On a rotating turret, a gas cylinder and a round tank stand close together. A post between them steadies the cylinder through a clamp band and bears the foot of a tilt actuator.

Heights are from the turret's steel base plate, distances from the cylinder's axis:
- The cylinder's foot cup reaches out to 104.8 mm; the tank's seam comes in to 135.5 mm.
- The band is held by an M8 bolt, crosswise, 365.5 mm up. It pulls with up to 400 N in a knock.
- The actuator's 10 mm pin lies crosswise, 449.5 mm up, between two steel lugs fixed to the post's sides. Its eye has a radius of 11.5 mm and must swing.
- The actuator pushes down with up to 750 N, leaning as much as 27° from upright.
- Outdoors. One a year.

Only 30.7 mm lies free between cup and tank, so the post is 25.4 mm square tube, touching the cup and clearing the tank by 5 mm.

With so little depth, strength at the foot needs checking. The actuator's sideways share is 340 N at 449.5 mm, and the band adds 400 N at 365.5 mm: about 300 N m together. With a 3 mm wall the tube has roughly 1,630 mm³, so the stress is near 190 MPa. Mild steel yields at 235 MPa; this is enough for a rare knock, but no more. It also counts on all four walls being welded to the plate, and a tube cut square and touching the cup would leave no room on that side for a fillet, which needs about 3 mm. So the foot of the wall facing the cup is bevelled at 45°, 2.5 mm into its 3 mm, and the weld must melt through the 0.5 mm that is left to stand on. This wall is welded before the cup is put on, and the weld ground flush.

The tube is sawn to 419.5 mm, which ends it 30 mm below the pin and leaves the eye free to swing. Two 9 mm holes take the band's bolt. A 7 mm hole near the foot drains all but the lowest 12 mm of the tube once it is welded to the plate.

The part in FreeCAD (millimetres):

```python
"""Turret post."""

import FreeCAD as App
import Part
from FreeCAD import Vector

PLATE_3_8 = 9.53
LIGHT_WALL = 3
TUBE_CORNER = 1.5  # outer corner radius of square tube, in walls
CLEAR = {3: 3.4, 4: 4.5, 5: 5.5, 6: 6.6, 8: 9, 10: 11, 12: 13.5, 14: 16, 16: 17.5}
VENT_D = 7
SIDES = (-1, 1)  # near and far, or rear and front
TURRET_Z = 816
TURRET_TOP = TURRET_Z + PLATE_3_8
POST, POST_TOP = 25.4, 1245
POST_BEVEL = 2.5  # leaves a land of 0.5 mm, which the weld melts through
BAND_Z = 1148
BAND_W = 86
Y = Vector(0, 1, 0)


def rounded_bar(width, height, radius, length):
    bar = Part.makeBox(width, height, length, Vector(-width / 2, -height / 2, 0))
    corners = [e for e in bar.Edges if abs(e.Vertexes[0].Z - e.Vertexes[-1].Z) > length / 2]
    return bar.makeFillet(radius, corners)


def square_tube(width, height, wall, length, holes=()):
    """Tube along z from 0; holes are (place, direction, diameter) through one wall."""
    tube = rounded_bar(width, height, TUBE_CORNER * wall, length)
    tube = tube.cut(rounded_bar(width - 2 * wall, height - 2 * wall, (TUBE_CORNER - 1) * wall, length))
    for place, direction, diameter in holes:
        tube = tube.cut(Part.makeCylinder(diameter / 2, 4 * wall, place - direction * (2 * wall), direction))
    return tube


BAND_BOLT_Z = BAND_Z + BAND_W / 2


def make_turret_post():
    """x points to the cup; the foot is bevelled on that side for a flush weld, made before the cup is put on."""
    holes = [(Vector(0, side * POST / 2, BAND_BOLT_Z - TURRET_TOP), Y * side, CLEAR[8]) for side in SIDES]
    post = square_tube(POST, POST, LIGHT_WALL, POST_TOP - TURRET_TOP,
                       holes=[(Vector(0, POST / 2, 15), Y, VENT_D), *holes])
    bevel = Part.Face(Part.makePolygon([
        Vector(POST / 2 - POST_BEVEL - 1, -POST, -1),
        Vector(POST / 2 + 1, -POST, -1),
        Vector(POST / 2 + 1, -POST, POST_BEVEL + 1),
        Vector(POST / 2 - POST_BEVEL - 1, -POST, -1),
    ])).extrude(Y * (2 * POST))
    return post.cut(bevel)


result = make_turret_post()
Part.show(result)
```
